Coils of 0.236 mm wire are wound on the twelve teeth of a stator core, and at its rear end this part keeps them off the steel and carries their 24 terminal pins. From the core's end face and axis: teeth are 3 mm wide and reach 17.1 mm out, slot films stand 1 mm out of the core, a 22.4 mm rotor ring turns inside, and a 1 mm circuit board begins at 4.2 mm. The pins are 0.6 mm thick and 3.2 mm long, 16.5 mm out and 2 mm to each side of every tooth's middle, each with a wire wrap 1.1 mm across and 0.6 mm high under the board; the winding reaches 130 °C, is later potted, and 100,000 motors a year need one each.

Twenty-four pins in exact places decide the process: they are laid in the mould, and glass-filled, flame-retardant PBT is injected round them. Each is sunk 1.3 mm. The 1.9 mm left outside takes the wire wrap and the board, with 0.3 mm over for solder.

An arm 3 mm wide and 1.3 mm high lies on every tooth, its edges rounded so that the wire isn't nicked. A ring inside the coils and a wall outside each one, 0.8 mm thick and reaching 3.6 mm, keep the turns from slipping off. Both start 1 mm above the core, which leaves room for the films' ends and gives the mould its parting face. The 23.4 mm bore clears the rotor ring by 0.5 mm all round.

Behind each wall a block 6 mm wide holds two pins. A narrow rest between them stands 0.6 mm higher and carries the board clear of the wire wraps.

With no draft, the bore, ring, walls, blocks and arms would drag in the mould. So each face along its opening has 0.5°, leaning away from the parting face and taken off the plastic. Over 2.6 mm that is 0.02 mm a side, so a 0.8 mm wall keeps 0.75 mm at its edge and no gap gets smaller.

CAD program (build123d, mm):

```python
"""Rear insulator."""

import math
from build123d import *

TEETH = 12
STATOR_BORE = 23.2
TOOTH_W = 3
SLOT_ANGLE = 180 / TEETH
YOKE_FLAT = 16.5
LINER_T, LINER_PLAY, LINER_OUT = 0.19, 0.02, 1  # it stands out of the core at both ends
INSULATOR_BORE, INSULATOR_WALL, INSULATOR_H, ARM_H = STATOR_BORE + 0.2, 0.8, 3.6, 1.3
INSULATOR_DRAFT = 0.5  # both ways from the mould's parting face, which lies at LINER_OUT
INSULATOR_OUT = YOKE_FLAT - 0.05  # the walls' outer face, just inside the flats of the yoke, the steel ring that closes the core round the teeth
COIL_IN, COIL_OUT = INSULATOR_BORE / 2 + INSULATOR_WALL, INSULATOR_OUT - INSULATOR_WALL  # at the coil's ends
TERMINAL_OUT, TERMINAL_W, BOARD_REST_W = 17.3, 6, 1.6
PIN = (16.5, 2)  # out from the axis, and to each side of the tooth
PIN_D = 0.6
PIN_SUNK = 1.3
WRAP_H = 0.6
ON_BASE = (Align.CENTER, Align.CENTER, Align.MIN)


def polar(r, angle):
    return (r * math.cos(math.radians(angle)), r * math.sin(math.radians(angle)))


def lean(height, angle):
    return height * math.tan(math.radians(angle))


TOOTH_ANGLES = [90 + 360 / TEETH * k for k in range(TEETH)]
PINS = [(PIN[0], -PIN[1]), PIN]


def rounded_corner(before, corner, after):
    """Start, middle and end of the arc that rounds a corner (x, y, radius); a sharp corner (x, y) gives itself."""
    at = Vector(*corner[:2])
    if len(corner) == 2:
        return [at]
    a, b = ((Vector(*p[:2]) - at).normalized() for p in (before, after))
    half, radius = math.acos(a.dot(b)) / 2, corner[2]
    return [at + a * radius / math.tan(half), at + (a + b).normalized() * (radius / math.sin(half) - radius), at + b * radius / math.tan(half)]


def outline(points, plane=Plane.XY):
    """A face through (x, y) or (x, y, corner radius)."""
    if sum(a[0] * b[1] - a[1] * b[0] for a, b in zip(points, [*points[1:], points[0]])) < 0:
        points = points[::-1]
    corners = [rounded_corner(points[k - 2], points[k - 1], p) for k, p in enumerate(points)]
    with BuildSketch(plane) as face:
        with BuildLine():
            for k, corner in enumerate(corners):
                Line(corners[k - 1][-1], corner[0])
                if len(corner) == 3:
                    ThreePointArc(*corner)
        make_face()
    return face.sketch


def round_the_teeth(points):
    """The (out, across, ...) points of one tooth, repeated all round."""
    return [(u * c - v * s, u * s + v * c, *rest) for c, s in (polar(1, a) for a in TOOTH_ANGLES) for u, v, *rest in points]


def slot_half(out, gap):
    """How far from the tooth's middle a point lies that keeps this gap from the slot's middle."""
    return lean(out, SLOT_ANGLE) - gap / math.cos(math.radians(SLOT_ANGLE))


def coil_half(out):
    return slot_half(out, LINER_PLAY + LINER_T)


def insulator_body(out):
    """An arm on each tooth's end, between the liners, with a ring inside the coils and a wall outside each; z = 0 is the core's face."""
    start, half, slope = STATOR_BORE / 2 - 0.5, TOOTH_W / 2, lean(ARM_H - LINER_OUT, INSULATOR_DRAFT)
    bore, flare = INSULATOR_BORE / 2, lean(INSULATOR_H, INSULATOR_DRAFT)
    with BuildPart() as body:
        with BuildSketch(Plane.XY.offset(LINER_OUT)):
            RegularPolygon(COIL_IN, TEETH, major_radius=False, rotation=SLOT_ANGLE)
            with PolarLocations((COIL_OUT + INSULATOR_OUT) / 2, TEETH):
                Rectangle(INSULATOR_WALL, 2 * coil_half(COIL_OUT))
        extrude(amount=INSULATOR_H - LINER_OUT, taper=INSULATOR_DRAFT)
        with BuildSketch(Plane.XY.offset(LINER_OUT)):
            with PolarLocations((start + out) / 2, TEETH):
                Rectangle(out - start, TOOTH_W)
        extrude(amount=-LINER_OUT, taper=INSULATOR_DRAFT)  # the arms, below the parting face
        arm = outline([(-half, LINER_OUT), (half, LINER_OUT), (half - slope, ARM_H, 0.25), (slope - half, ARM_H, 0.25)], Plane.YZ.offset(start))
        with PolarLocations(0, TEETH):
            add(extrude(arm, COIL_OUT + INSULATOR_WALL / 2 - start, dir=(1, 0, 0), mode=Mode.PRIVATE))  # their rounded tops, which end inside the walls
        revolve(outline([(0, LINER_OUT - INSULATOR_H), (bore + flare, LINER_OUT - INSULATOR_H), (bore, LINER_OUT), (bore + flare, LINER_OUT + INSULATOR_H),
                         (0, LINER_OUT + INSULATOR_H)], Plane.XZ), Axis.Z, mode=Mode.SUBTRACT)  # the bore, narrowest at the parting face
    return body.part


def rear_insulator_body():
    with BuildPart() as body:
        add(insulator_body(TERMINAL_OUT))
        for wide, top in ((TERMINAL_W, INSULATOR_H), (BOARD_REST_W, INSULATOR_H + WRAP_H)):
            with BuildSketch(Plane.XY.offset(LINER_OUT)):
                with PolarLocations((COIL_OUT + TERMINAL_OUT) / 2, TEETH):
                    Rectangle(TERMINAL_OUT - COIL_OUT, wide)
            extrude(amount=top - LINER_OUT, taper=INSULATOR_DRAFT)
    return body.part


with BuildPart() as insulator:
    add(rear_insulator_body())
    with Locations(*[(x, y, INSULATOR_H - PIN_SUNK) for x, y in round_the_teeth(PINS)]):
        Cylinder(PIN_D / 2, PIN_SUNK, align=ON_BASE, mode=Mode.SUBTRACT)

result = insulator.part
```
